- Sits on top of a hollow sliding rod. It joins the rod's air way to a hose fitting and holds the rod up on a rubber buffer.
- Datum: the rod's shoulder, 13.9 mm across. It slides in a bush of 14 mm bore, which carries the buffer, and sinks into it as the buffer gives.
- Rod's stud: G1/8, 14 mm high. From the datum it has a 10.4 mm pilot for 1.3 mm, then an 8 x 1.5 O-ring in an 8.2 mm relief for 2 mm.
- Buffer: 24 mm outside, bore 12.8 mm, from the datum to 6 mm above. It should stay with this part when taken off.
- Hose fitting: G1/8 thread 6 mm long, a 14 mm foot and a face seal 10 to 12 mm across. Its foot is 22 mm above the datum.
- A 6 mm hexagon key must pass down through to the rod.
- Loads: 61 N on the buffer (50 N at the cup, 9 N from the rod's spring, 2 N of weight), 5 N m of tightening.
- Vacuum to -0.8 bar.
- 60 a year.

Two G1/8 threads meet here on one axis, so one thread runs right through. The rod fills it to 14 mm and the fitting reaches down to 16 mm, so they never touch. A 6 mm key, 6.9 mm over its corners, passes through it.

Brass C360 hexagon bar cuts to the smooth bore that an O-ring seals on, and needs no coating. The hexagon is 17 mm across flats with its corners turned to 19 mm. Inside its corner chamfer it bears on the buffer over at least 68 mm², so 61 N makes 0.9 MPa in the rubber.

Below it a 13.5 mm neck, 6 mm long, stretches the buffer's 12.8 mm bore and keeps it in place. The neck's end seats on the rod's shoulder, so the buffer isn't crushed by tightening. Inside is the O-ring bore, 10.6 mm, which squeezes the 1.5 mm cord to 1.2 mm. A 20 degree lead-in carries it past the edge. On top, a flat 15 mm crown gives the fitting's foot and seal a flat face.

CAD program (build123d, mm):

```python
"""Top nut. z = 0 is the hexagon's underside, 6 mm above the rod's shoulder."""

from math import cos, radians, tan
from build123d import *

BREAK = 0.3  # lead-in chamfer of small bores
G18, G14 = (9.73, 0.907, 8.8), (13.16, 1.337, 11.8)
RELIEF_L = {G18: 2, G14: 2.7}
GLAND_D = {G18: 10.6, G14: 14.4}
GLAND_ANGLE, GLAND_LEAD = 20, {G18: 1.3, G14: 1.6}  # after ISO 3601-2: mouths of 11.5 and 15.6 take fitted rings of 11.2 and 15.2
GLAND_L = {thread: GLAND_LEAD[thread] + RELIEF_L[thread] for thread in GLAND_D}
BUFFER_H = 6
NUT_AF, NUT_CORNERS, NUT_H = 17, 19, 16
CROWN_D, CROWN_H = 15, 3  # the nut's round top
NUT_NECK_D = 13.5  # carries the buffer and seats on the rod's shoulder
UP = (Align.CENTER, Align.CENTER, Align.MIN)
DOWN = (Align.CENTER, Align.CENTER, Align.MAX)


def gland_mouth(thread):
    return GLAND_D[thread] + 2 * GLAND_LEAD[thread] * tan(radians(GLAND_ANGLE))


def revolved(*outline):
    """A solid of revolution about Z from (radius, z) corners; a third number rounds its corner."""
    with BuildPart() as solid:
        with BuildSketch(Plane.XZ) as section:
            Polygon(*[corner[:2] for corner in outline], align=None)
            for r, z, radius in (corner for corner in outline if len(corner) == 3):
                fillet(section.vertices().sort_by_distance((r, z, 0))[0], radius)
        revolve(axis=Axis.Z)
    return solid.part


def gland(thread):
    """The bore that an O-ring seals in, behind its lead-in."""
    r, depth = GLAND_D[thread] / 2, GLAND_L[thread]
    return revolved((0, 0), (gland_mouth(thread) / 2, 0), (r, -GLAND_LEAD[thread]), (r, -depth), (0, -depth))


def hex_blank(af, corners=None):
    """The radius that a hexagon is milled from or turned down to, and the depth of the 30 degree chamfer on its corners."""
    corner = corners / 2 if corners else af / 2 / cos(radians(30)) + 0.2
    return corner, (corner - af / 2 + BREAK) * tan(radians(30))


def hex_outline(af):
    with BuildSketch() as outline:
        RegularPolygon(af / 2, 6, major_radius=False)
    return outline.sketch


def hexagon(af, height, ends=1, corners=None):
    """A hexagon standing on z = 0, chamfered on top or at both ends; corners is the diameter that its edges are turned down to."""
    corner, drop = hex_blank(af, corners)
    foot = [(af / 2 - BREAK, 0), (corner, drop)] if ends == 2 else [(corner, 0)]
    with BuildPart() as prism:
        with BuildSketch():
            add(hex_outline(af))
        extrude(amount=height)
        add(revolved((0, 0), *foot, (corner, height - drop), (af / 2 - BREAK, height), (0, height)), mode=Mode.INTERSECT)
    return prism.part


def facing(origin, normal):
    return Locations(Plane(origin, x_dir=(0, 1, 0) if normal[0] else (1, 0, 0), z_dir=normal))


def rims(part, d, axis):
    """The circular edges of that diameter round an axis."""
    return part.edges().filter_by(GeomType.CIRCLE).filter_by(lambda e: abs(2 * e.radius - d) < 1e-3 and abs(e.normal().dot(axis.direction)) > 0.99)


with BuildPart() as nut:
    add(hexagon(NUT_AF, NUT_H - CROWN_H, ends=2, corners=NUT_CORNERS))
    Cylinder(CROWN_D / 2, NUT_H, align=UP)
    chamfer(nut.edges().sort_by(Axis.Z)[-1], BREAK)
    Cylinder(NUT_NECK_D / 2, BUFFER_H, align=DOWN)
    chamfer(nut.edges().sort_by(Axis.Z)[0], BREAK)
    Hole(G18[0] / 2)
    chamfer(rims(nut, G18[0], Axis.Z).sort_by(Axis.Z)[-1], BREAK)
    with facing((0, 0, -BUFFER_H), (0, 0, -1)):
        add(gland(G18), mode=Mode.SUBTRACT)

result = nut.part
```
